The magnet body of a spring-applied holding brake, which also caps a motor's front bearing. One per motor, 3,000 a year.

Datum: its front face, on the bearing cover's bosses; angles about the axis.
- Cover: hub 59.95 mm across, standing 2.6 mm in; a bearing keeper 59 mm across lies from 3.0 to 4.6 mm and must be held. M4 threads on radius 38.2 at 90°, 210°, 330°; slip hole for a 3 mm dowel at 0°.
- Through the middle turns a 31 mm sleeve.
- Armature: 85 mm across, 0.2 mm behind the rear face. Flux 1.2 mWb.
- Six springs, 5.7 mm across, 18 mm long when fitted against the armature, radius 38.2, every 60° from 0°.
- Three M4 screws from behind, radius 38.2, at 30°, 150°, 270°, each through a spacer 7 mm across that stands on the rear face.
- Coil: 880 turns of 0.355 mm wire, potted; two leads out at 285°.
- Tie screws outside leave an 86 mm circle; total length 30 mm at most.
- Holds 10.4 N m.

It must carry flux and hold a bearing, so it is soft, solid steel: 11SMnPb30, turned from a slug because nearly all its faces are round, then milled, drilled and zinc plated.

- The size is 85 × 28 mm, with a 33 mm bore that clears the sleeve by 1 mm all round.
- The front recess, 60 mm across and 4.6 mm deep, centres on the hub, and its floor meets the keeper.
- The coil groove runs from 48 to 68 mm across and is 17.5 mm deep. The 5.9 mm left under it carries the flux at 1.2 mWb/(π × 48 × 5.9 mm²) = 1.35 T.
- Spring pockets are 6 mm wide and 17.8 mm deep: the spring's 18 mm less the air gap.
- Springs, threads and screw holes share one circle at different angles, all in the outer pole.
- The lead slot is open to the pole face, so the coil drops in with its leads attached.
- A tight 3 mm dowel hole in front takes the torque pin.

The model, in CadQuery:

```python
"""Brake body."""

import math
import cadquery as cq

LEAD_IN = 0.5
DRILL_POINT = 140
PITCH = {3: 0.5, 4: 0.7}
CLEAR = {3: 3.4, 4: 4.5}
DOWEL_D = 3
DOWEL_L = 10
LEAD_ANGLE = 285
COVER_HUB_D = 60
FRONT_BEARING, FRONT_BEARING_AT = (25, 52, 15, 33.6), -51  # 6205 with C3 clearance, since both its rings are tight
KEEPER_T = 1.6
KEEPER_AT = FRONT_BEARING_AT + FRONT_BEARING[2]
BRAKE_AT, BRAKE_D, BRAKE_L, BRAKE_BORE = KEEPER_AT - 3, 85, 28, 33
BRAKE_RECESS = KEEPER_AT + KEEPER_T - BRAKE_AT
COIL_GROOVE_D, COIL_GROOVE_DEEP = (48, 68), 17.5
BRAKE_R = 38.2  # circle of springs, spacers and screws
SPRING_ANGLES, SPACER_ANGLES, FIXING_ANGLES, BRAKE_DOWEL_ANGLE = range(0, 360, 60), (30, 150, 270), (90, 210, 330), 0
SPRING_POCKET_D = 6
SPRING_FITTED = 18
AIR_GAP = 0.2
COUNTER_TAP = 8
LEAD_SLOT_W = 6
LEAD_SLOT_DEEP = 7


def polar(r, angle):
    return r * math.cos(math.radians(angle)), r * math.sin(math.radians(angle))


def taper(length, angle):
    return length * math.tan(math.radians(angle))


def turned(points):
    """A turned shape, from the (radius, station) corners of its half section."""
    return cq.Workplane("XZ").polyline(points).close().revolve(360, (0, 0, 0), (0, 1, 0))


def drilled(d, depth):
    """Half section of a blind hole from z = 0 down, with the drill's point."""
    return [(0, 0), (d / 2, 0), (d / 2, -depth), (0, -depth - taper(d / 2, 90 - DRILL_POINT / 2))]


def tap_drill_depth(size, depth):
    return depth + 2.5 * PITCH[size]


def tapped(size, depth):
    """Half section of a tapped blind hole from z = 0 down."""
    return [(0, 0), (size / 2, 0), (size / 2, -depth), ((size - PITCH[size]) / 2, -depth), *drilled(size - PITCH[size], tap_drill_depth(size, depth))[2:]]


FIXINGS = [polar(BRAKE_R, a) for a in FIXING_ANGLES]
SPACERS = [polar(BRAKE_R, a) for a in SPACER_ANGLES]
SPRINGS = [polar(BRAKE_R, a) for a in SPRING_ANGLES]
BRAKE_DOWEL = polar(BRAKE_R, BRAKE_DOWEL_ANGLE)
DOWEL_DEEP = DOWEL_L / 2 + 2
BRAKE_OUTSIDE = [(BRAKE_D / 2 - LEAD_IN, 0), (BRAKE_D / 2, LEAD_IN), (BRAKE_D / 2, BRAKE_L)]
BRAKE_INSIDE = [(COVER_HUB_D / 2 + LEAD_IN, 0), (COVER_HUB_D / 2, LEAD_IN), (COVER_HUB_D / 2, BRAKE_RECESS), (BRAKE_BORE / 2, BRAKE_RECESS), (BRAKE_BORE / 2, BRAKE_L)]
SPRING_POCKET_DEEP = SPRING_FITTED - AIR_GAP
LEAD_SLOT_FLOOR = BRAKE_L - LEAD_SLOT_DEEP


def lead_slot():
    """Through the outer pole, from the coil's groove to the outside."""
    return (
        cq.Workplane("XY")
        .box(BRAKE_D / 2, LEAD_SLOT_W, LEAD_SLOT_DEEP, centered=(False, True, False))
        .translate((sum(COIL_GROOVE_D) / 4, 0, LEAD_SLOT_FLOOR))
        .rotate((0, 0, 0), (0, 0, 1), LEAD_ANGLE)
    )


body = (
    turned([*BRAKE_OUTSIDE, *BRAKE_INSIDE[::-1]])
    .copyWorkplane(cq.Workplane("XY", origin=(0, 0, BRAKE_L)))
    .circle(COIL_GROOVE_D[1] / 2)
    .circle(COIL_GROOVE_D[0] / 2)
    .cutBlind(-COIL_GROOVE_DEEP)
    .pushPoints(SPRINGS)
    .hole(SPRING_POCKET_D, SPRING_POCKET_DEEP)
    .pushPoints(FIXINGS)
    .hole(CLEAR[4])
)

spacer_hole = turned(tapped(4, COUNTER_TAP))
for x, y in SPACERS:
    body = body.cut(spacer_hole.translate((x, y, BRAKE_L)))

dowel_hole = turned(drilled(DOWEL_D, DOWEL_DEEP)).rotate((0, 0, 0), (1, 0, 0), 180)
body = body.cut(dowel_hole.translate((*BRAKE_DOWEL, 0)))

result = body.cut(lead_slot())
```
